This is the front cover of a robot's hand, and it guides a pipette into the grip. Measure x from the wrist's axis, y from the middle, z from the arm's middle plane. The handle, 23 mm wide and 27 mm deep with corners rounded to 10 mm, stands upright with its centre at x 166, and may arrive 3 mm off to either side. An ejector nose 10 mm wide, pivoted at x 142.5, z 38, swings forward onto the handle's top. A twister, 28 to 29 mm across where it passes this cover, comes down round the plunger on the handle's axis. Thumb arms turn about x 115.2, z 41; they leave 22.2 mm a side free out to radius 36, and 17 mm out to radius 56.5. The deck, with its underside at z -12, ends at x 150 and has M2.5 threads at x 140, y -4 and 4. A servo 28.5 mm wide stands on it, up to x 149.5 and z 28. Below z 19 two jaws close on the handle from the sides; between x 150 and 158 they leave 16 mm a side free. The side covers screw on at y 22.2, with 2.2 mm tapping screws at x 147, z 45 and at x 159, z 24. 150 a year.

So many bodies pass this cover that its shape is mostly what they leave over. It is a free-form shell with pockets, so I print it in PA12 and paint it; at 150 a year a mould with such undercuts would not pay.

The handle stands in a pocket 26 mm wide with its back at x 152, which gives it 1.5 mm a side and 0.5 mm behind. The pocket's rear corners have 10 mm radius, like the handle's, so at least 0.5 mm is left all round. A half-round of 13 mm radius would leave less than 0.1 mm at the handle's rear corners, which the print's tolerance and the paint use up, so the handle would touch there before it is home. Below z -35.5 the side covers go round the handle too, with a half-round of 13.3 mm radius that leaves its corners less than 0.4 mm. I ask their designer for rear corners of 10 mm radius there as well, with the back at x 151.7 and the width at 26.6 mm; that leaves at least 0.8 mm. Two prongs reach out to x 180. Their mouth opens to 29 mm, which takes the 3 mm error and leads the handle in.

A window 19 mm wide, from z 28.5 to 53, lets the ejector's nose through. Above it an arch of 16 mm radius round the handle's axis makes way for the twister. Both flanks step in from 22.2 to 17 mm, as the thumb's arms require.

A 3 mm foot under the deck takes two M2.5 screws. Two pilot holes on each side hold the side covers.

The part in build123d (millimetres):

```python
"""Hood. The hand's front between the thumb's slots, with the pipette's pocket and the two prongs that guide it in."""

import math
from collections import namedtuple
from functools import cache
from build123d import *

DOWN = (Align.CENTER, Align.CENTER, Align.MAX)
X, Y, Z = Vector(1, 0, 0), Vector(0, 1, 0), Vector(0, 0, 1)
PITCH = {2: 0.4, 2.5: 0.45, 3: 0.5, 4: 0.7, 5: 0.8, 6: 1}
CLEARANCE = {2: 2.2, 2.5: 2.9, 3: 3.4, 4: 4.5, 5: 5.5, 6: 6.6}
COUNTERBORE = {2: 4.2, 2.5: 5, 3: 6, 4: 8}
SUNK_HEAD = 2.24  # ISO 10642, times the thread
TAPPING_PILOT = 1.7
Holes = namedtuple("Holes", "kind d up at depth sink", defaults=[0])
HAND_REACH = 166
SERVO_HALF = 14.25
CHASSIS_FLANGE = 98
DECK_Z = (-12, -6)
DECK_END = 150
HOOD_SCREWS, HOOD_FOOT_T = [(140, -4), (140, 4)], 3
THUMB_BRACKET_T = 3
THUMB_X, THUMB_Z = CHASSIS_FLANGE + THUMB_BRACKET_T + SERVO_HALF, 41
THUMB_R = 61
THUMB_BAR_D = 7
THUMB_CRANK = (38, 53)
THUMB_TIP_Y = 18
HAND_WALL, POCKET_X, POCKET_HALF, POCKET_WALL, EJECTOR_WINDOW, WINDOW_HALF = 2.2, 165, 13, 2, (28.5, 53), 9.5
POCKET_CORNER = 10  # like the handle's, which would touch a half-round there
ARCH_R, ARCH_Z = 16, (44, 54)  # the arch over the ejector's window clears the twister by 1.4
HOOD_HALF, HOOD_X, HOOD_Z, HOOD_TOP_X, PRONG_END, JAW_OPENING = 22.2, 143, (20, 50), 112, 180, (149, 23.2, -35.5)
HOOD_SIDE_SCREWS = [(147, 45), (159, 24)]
HAND_ROWS = [
    (-50, [(92, 0), (92, 4), (90, 8), (86, 11), (80, 13), (72, 14), (64, 13), (57, 10), (52, 5), (52, 0)]),
    (-47, [(118, 0), (118, 8), (116, 14), (109, 18), (97, 20), (82, 21), (64, 20), (48, 16), (41, 8), (41, 0)]),
    (-40, [(166, 0), (166, 13), (164, 24), (150, 29), (124, 28), (98, 25), (68, 22), (44, 18), (35, 9), (35, 0)]),
    (-32, [(175, 0), (175, 16), (175, 30), (163, 36), (130, 37), (100, 32), (70, 22), (46, 16), (37, 8), (37, 0)]),
    (-20, [(176, 0), (176, 17), (176, 32), (164, 39), (131, 39), (101, 35), (76, 21), (60, 13), (54, 6), (54, 0)]),
    (-3, [(176, 0), (176, 17), (176, 32), (163, 38), (131, 38), (101, 35), (82, 23), (70, 14), (65, 6), (65, 0)]),
    (14, [(175, 0), (175, 16), (174, 29), (161, 34), (131, 35), (101, 32), (82, 23), (70, 15), (65, 7), (65, 0)]),
    (24, [(169, 0), (169, 14), (167, 26), (157, 32), (131, 33), (101, 32), (80, 27), (66, 19), (62, 8), (62, 0)]),
    (34, [(161, 0), (161, 13), (158, 25), (150, 32), (129, 34), (101, 34), (78, 31), (64, 22), (60, 9), (60, 0)]),
    (52, [(157, 0), (156, 13), (153, 25), (145, 32), (125, 35), (101, 35), (79, 32), (66, 23), (62, 9), (62, 0)]),
    (72, [(149, 0), (148, 12), (142, 24), (134, 31), (119, 33), (101, 33), (83, 30), (72, 22), (68, 9), (68, 0)]),
    (90, [(133, 0), (132, 11), (128, 23), (122, 29), (112, 30), (101, 30), (89, 28), (81, 20), (77, 8), (77, 0)]),
    (103, [(115, 0), (115, 10), (114, 20), (111, 26), (105, 28), (100, 28), (93, 26), (88, 19), (86, 8), (86, 0)]),
    (106, [(104, 0), (104, 7), (104, 14), (103, 18), (100, 20), (98, 20), (95, 18), (93, 14), (92, 7), (92, 0)]),
]


def tan(degrees):
    return math.tan(math.radians(degrees))


HOOD_HOLES = Holes("clear", 2.5, -Z, [(x, y, DECK_Z[0] - HOOD_FOOT_T) for x, y in HOOD_SCREWS], HOOD_FOOT_T)


def seats(row, inward=0.0):
    """Where the screws, pins or magnets of a row of holes sit, z pointing out of the hole."""
    return [Plane(Vector(at) - row.up * (row.sink + inward), z_dir=row.up).location for at in row.at]


def bore(*rows):
    """Cuts rows of holes into the piece that is being built."""
    for row in rows:
        d = CLEARANCE[row.d] if row.kind in ("clear", "countersunk", "counterbored") else row.d
        with Locations(*seats(row, -row.sink)):
            Cylinder(d / 2, row.depth, align=DOWN, mode=Mode.SUBTRACT)
            if row.kind == "blind":
                Cylinder((d - PITCH[d]) / 2, row.depth + 2 * PITCH[d], align=DOWN, mode=Mode.SUBTRACT)
            if row.kind == "counterbored":
                Cylinder(COUNTERBORE[row.d] / 2, row.sink, align=DOWN, mode=Mode.SUBTRACT)
            if row.kind == "countersunk":
                Cone(0, SUNK_HEAD * row.d / 2, SUNK_HEAD * row.d / 2, align=DOWN, mode=Mode.SUBTRACT)


def block(xs, ys, zs):
    return Solid.make_box(abs(xs[1] - xs[0]), abs(ys[1] - ys[0]), abs(zs[1] - zs[0]), Plane((min(xs), min(ys), min(zs))))


def rod(start, along, length, d, taper=0.0):
    """A cylinder, or a cone that widens by the taper's angle."""
    plane = Plane(start, z_dir=along)
    return Solid.make_cone(d / 2, d / 2 + length * tan(taper), length, plane) if taper else Solid.make_cylinder(d / 2, length, plane)


def outline(corners, radius=0.0):
    """A flat face through corners (x, y) or (x, y, radius of that corner)."""
    area = sum(a[0] * b[1] - a[1] * b[0] for a, b in zip(corners, [*corners[1:], corners[0]]))
    with BuildSketch() as face:
        Polygon(*[c[:2] for c in corners][:: 1 if area > 0 else -1], align=None)
        for corner in corners:
            if r := corner[2] if len(corner) > 2 else radius:
                fillet(face.vertices().sort_by_distance((*corner[:2], 0))[0], r)
    return face.sketch.face()


def prism(face, axis, span):
    """A face drawn in (y, z), (x, z) or (x, y), run along the axis from one end of the span to the other."""
    plane = Plane.YZ if axis == X else Plane.XZ if axis == Y else Plane.XY
    return Solid.extrude(Pos(axis * span[0]) * (plane * face.face()), axis * (span[1] - span[0]))


def turned(corners, axis=Axis.Z):
    """A body of revolution from corners (radius, place along the axis)."""
    plane = Plane((0, 0, 0), Y, -Z) if axis == Axis.X else Plane.XZ
    return Solid.revolve(plane * outline(corners), 360, axis)


def eased(points, steps):
    """Points on the smooth curve that runs from the first point to the last, drawn toward the others."""
    p = [points[0] * 2 - points[1], *points, points[-1] * 2 - points[-2]]
    weights = lambda t: ((1 - t) ** 3 / 6, (3 * t**3 - 6 * t * t + 4) / 6, (-3 * t**3 + 3 * t * t + 3 * t + 1) / 6, t**3 / 6)
    return [sum((q * w for q, w in zip(p[k : k + 4], weights(i / steps))), Vector()) for k in range(len(points) - 1) for i in range(steps)] + [points[-1]]


def net(rows):
    return [list(row) for row in zip(*(eased(list(line), 4) for line in zip(*(eased(row, 3) for row in rows))))]


def inset(grid, wall):
    """The same net, a wall's thickness further in."""
    step = lambda line, k: line[min(k + 1, len(line) - 1)] - line[max(k - 1, 0)]
    lines = list(zip(*grid))
    return [[p - step(row, i).cross(step(lines[i], k)).normalized() * wall for i, p in enumerate(row)] for k, row in enumerate(grid)]


def lofted(grid):
    """Half a sculpted body: one smooth face through the net, closed at its seam and at both ends."""
    face = Face.make_surface_from_array_of_points(grid, tol=0.03, min_deg=3, max_deg=3)
    edge = lambda p: min(face.edges(), key=lambda e: e.distance_to(p))
    middle_row, middle = grid[len(grid) // 2], len(grid[0]) // 2
    ends = [edge(grid[0][middle]), edge(grid[-1][middle])]
    chords = [Edge.make_line(e @ 0, e @ 1) for e in ends]
    seam = Face(Wire([edge(middle_row[0]), chords[0], edge(middle_row[-1]), chords[1]]))
    return Solid(Shell([face, seam, *(Face(Wire(pair)) for pair in zip(ends, chords))]))


@cache
def hand_net():
    return net([[Vector(x, y, z) for x, y in row] for z, row in HAND_ROWS])


@cache
def hand_body():
    return lofted(hand_net())


@cache
def hand_room():
    floor, roof = HAND_ROWS[0][0] + HAND_WALL, HAND_ROWS[-1][0] - HAND_WALL
    grid = inset(hand_net(), HAND_WALL)[2:-3]
    grid[0], grid[-1] = ([Vector(p.X, p.Y, z) for p in row] for row, z in ((grid[0], floor + 0.8), (grid[-1], roof - 1.5)))
    for row in grid:
        row[0], row[-1] = (Vector(p.X, -1, p.Z) for p in (row[0], row[-1]))
    return lofted(grid)


def thumb_sweep(corners):
    """A body round the thumb's axis, from corners (radius, y)."""
    return Pos(THUMB_X, 0, THUMB_Z) * Rot(-90, 0, 0) * turned(corners)


def pipette_pocket(half):
    """Room for the pipette's handle, open to the front; its back lies half its width behind POCKET_X."""
    back = POCKET_X - half
    return prism(outline([(back, -half, POCKET_CORNER), (200, -half), (200, half), (back, half, POCKET_CORNER)]), Z, (-60, 80))


inside_bar = THUMB_R - THUMB_BAR_D / 2 - 1
swept = thumb_sweep([(0, -1), (inside_bar, -1), (inside_bar, THUMB_TIP_Y - 1), (THUMB_CRANK[1] - 1, THUMB_TIP_Y - 1), (THUMB_CRANK[0] - 2, HOOD_HALF), (0, HOOD_HALF)])
keep = (swept & prism(outline([(HOOD_X, HOOD_Z[1]), (190, HOOD_Z[1]), (190, 110), (HOOD_TOP_X, 110), (HOOD_TOP_X, 85), (HOOD_X - 8, 66)]), Y, (-1, 30))) + block((HOOD_X, 190), (-1, HOOD_HALF), HOOD_Z)
wall = POCKET_HALF + POCKET_WALL
with BuildPart() as room:
    add(hand_room())
    add(thumb_sweep([(0, -2), (inside_bar - HAND_WALL, -2), (inside_bar - HAND_WALL, 40), (0, 40)]), mode=Mode.INTERSECT)
    add(block((DECK_END, 190), (-2, wall), (0, 72)), mode=Mode.SUBTRACT)
    add(block((HAND_REACH - ARCH_R - HAND_WALL - 0.5, 190), (-2, wall), (EJECTOR_WINDOW[1] - 4, 76)), mode=Mode.SUBTRACT)
    add(block((HOOD_X - 1, 190), (wall - 0.4, 30), (0, HOOD_Z[1] - 1)), mode=Mode.SUBTRACT)
with BuildPart() as hood:
    add(hand_body())
    add(keep, mode=Mode.INTERSECT)
    add(room.part, mode=Mode.SUBTRACT)
    prong = prism(outline([(155, HOOD_Z[0]), (PRONG_END, HOOD_Z[0], 1.5), (PRONG_END, 27, 2), (167, 29, 12), (158, 38), (155, 38)]), Y, (0, 30))
    add(prong & prism(outline([(150, 5), (170, POCKET_HALF), (PRONG_END + 0.5, POCKET_HALF + 1.5, 2), (PRONG_END + 0.5, 20.5, 2), (168, HOOD_HALF), (150, HOOD_HALF)]), Z, (0, 50)))
    add(block((DECK_END, POCKET_X - 7), (0, wall), (JAW_OPENING[2] + 0.5, HOOD_Z[0])))
    add(prism(outline([(HOOD_SCREWS[0][0] - 4, 0), (DECK_END, 0), (DECK_END, 8), (HOOD_SCREWS[0][0] - 4, 8, 3)]), Z, (DECK_Z[0] - HOOD_FOOT_T, DECK_Z[0])))
    add(pipette_pocket(POCKET_HALF), mode=Mode.SUBTRACT)
    add(Pos(HAND_REACH, 0) * turned([(0, ARCH_Z[0]), (POCKET_HALF - 1, ARCH_Z[0]), (ARCH_R, ARCH_Z[1], 12), (ARCH_R, 110), (0, 110)]), mode=Mode.SUBTRACT)
    window = [(side * WINDOW_HALF, z, r) for side, z, r in ((-1, EJECTOR_WINDOW[0], 3), (1, EJECTOR_WINDOW[0], 3), (1, EJECTOR_WINDOW[1], 7), (-1, EJECTOR_WINDOW[1], 7))]
    add(prism(outline(window), X, (HOOD_X, POCKET_X)), mode=Mode.SUBTRACT)
    for x, z in HOOD_SIDE_SCREWS:
        add(rod((x, HOOD_HALF, z), -Y, 6.6, TAPPING_PILOT), mode=Mode.SUBTRACT)
    mirror(about=Plane.XZ)
    bore(HOOD_HOLES)

result = hood.part
```
